Six of these carry the ball of a spherical motor, so 30 are needed a year. Each holds one bought ball transfer unit in the steel housing. Lengths run outward from the ball's centre along the support's axis.

- Ball unit: 14 mm body with an M6 stud 8 mm long. A shim 0.5 mm thick and 12 mm in diameter lies behind it, with its back at 56.5 mm. The unit is tightened on the bench.
- Housing: inner face at 62.5 mm, then a 16 mm bore with a flat floor at 70.5 mm, then a 12.5 mm hole to the outer face at 76.6 mm.
- Outside, an M12 × 1 nut, 6 mm thick, is tightened to 5 N·m. The part must be held still from that side.
- The length must repeat, since the shim corrects only hundredths.
- Load: up to 40 N along the axis, inside a magnetic field.

The ball's height depends on one stop, so the barrel's shoulder lands on the bore's floor and the nut only pulls it there. A holder adjusted by its thread would move each time the nut was tightened.

It is turned from stainless 303, which is practically non-magnetic and cuts well. Barrel and thread come from one chucking, so the shoulder is square to the thread.

The barrel is 15.85 mm in diameter, an easy fit in 16 mm, and runs from 60 to 70.5 mm. A 12 mm neck in front matches the shim. The M6 hole is tapped 10 mm deep for the 8 mm stud.

Behind the shoulder, a 10.5 mm relief lets the thread run out. The nut pulls with about 5/(0.2·0.012) = 2,100 N, which is about 25 MPa there.

The tail ends at 88 mm, past the nut, with two flats 5 mm apart and 4 mm long to hold it by.

The model, in CadQuery:

```python
"""Support holder."""

from math import radians, tan
import cadquery as cq

LEAD_IN = 0.5
DRILL_POINT = 118
UNIT_TO = 56
UNIT_STUD = 6
UNIT_STUD_PITCH = 1
SHIM_T = 0.5
HOLDER_NECK_D, HOLDER_D, HOLDER_PLAY, HOLDER_FROM, HOLDER_TO = 12, 16, 0.15, 60, 70.5
HOLDER_THREAD, HOLDER_PITCH, HOLDER_RELIEF_D, HOLDER_RELIEF = 12, 1, 10.5, 1.5  # M12 x 1 and its relief
HOLDER_END, TANG_L, TANG_W = 88, 4, 5
HOLDER_TAPPED = 10
HOLDER_DRILLED = 13


def point_depth(d):
    return d / 2 / tan(radians(DRILL_POINT / 2))


HOLDER_SEAT = UNIT_TO + SHIM_T


def drilled(d, depth, thread, thread_depth):
    """A blind hole that runs down from z = 0 and ends in the drill's point."""
    mouth = [(thread / 2, 0), (thread / 2, -thread_depth), (d / 2, -thread_depth)]
    return (
        cq.Workplane("XZ")
        .polyline([(0, 0), *mouth, (d / 2, -depth), (0, -depth - point_depth(d))])
        .close()
        .revolve(360, (0, 0), (0, 1))
    )


def holder_profile():
    """Radius and length of a support holder, from the ball unit's seat to the tang."""
    neck, barrel, relief, thread = HOLDER_NECK_D / 2, (HOLDER_D - HOLDER_PLAY) / 2, HOLDER_RELIEF_D / 2, HOLDER_THREAD / 2
    return [(neck, HOLDER_SEAT), (neck, HOLDER_FROM), (barrel - LEAD_IN, HOLDER_FROM), (barrel, HOLDER_FROM + LEAD_IN), (barrel, HOLDER_TO - LEAD_IN), (barrel - LEAD_IN, HOLDER_TO),
            (relief, HOLDER_TO), (relief, HOLDER_TO + HOLDER_RELIEF), (thread, HOLDER_TO + HOLDER_RELIEF), (thread, HOLDER_END - HOLDER_PITCH), (thread - HOLDER_PITCH, HOLDER_END)]


stud_hole = (
    drilled(UNIT_STUD - UNIT_STUD_PITCH, HOLDER_DRILLED, UNIT_STUD, HOLDER_TAPPED)
    .rotate((0, 0, 0), (1, 0, 0), 180)
    .translate((0, 0, HOLDER_SEAT))
)

tang_sides = (
    cq.Workplane("XY")
    .workplane(offset=HOLDER_END)
    .pushPoints([(0, (HOLDER_D + TANG_W) / 4), (0, -(HOLDER_D + TANG_W) / 4)])
    .rect(HOLDER_D, (HOLDER_D - TANG_W) / 2)
    .extrude(-TANG_L)
)

holder = (
    cq.Workplane("XZ")
    .polyline([(0, HOLDER_SEAT), *holder_profile(), (0, HOLDER_END)])
    .close()
    .revolve(360, (0, 0), (0, 1))
    .cut(stud_hole)
    .cut(tang_sides)
)

result = holder
```
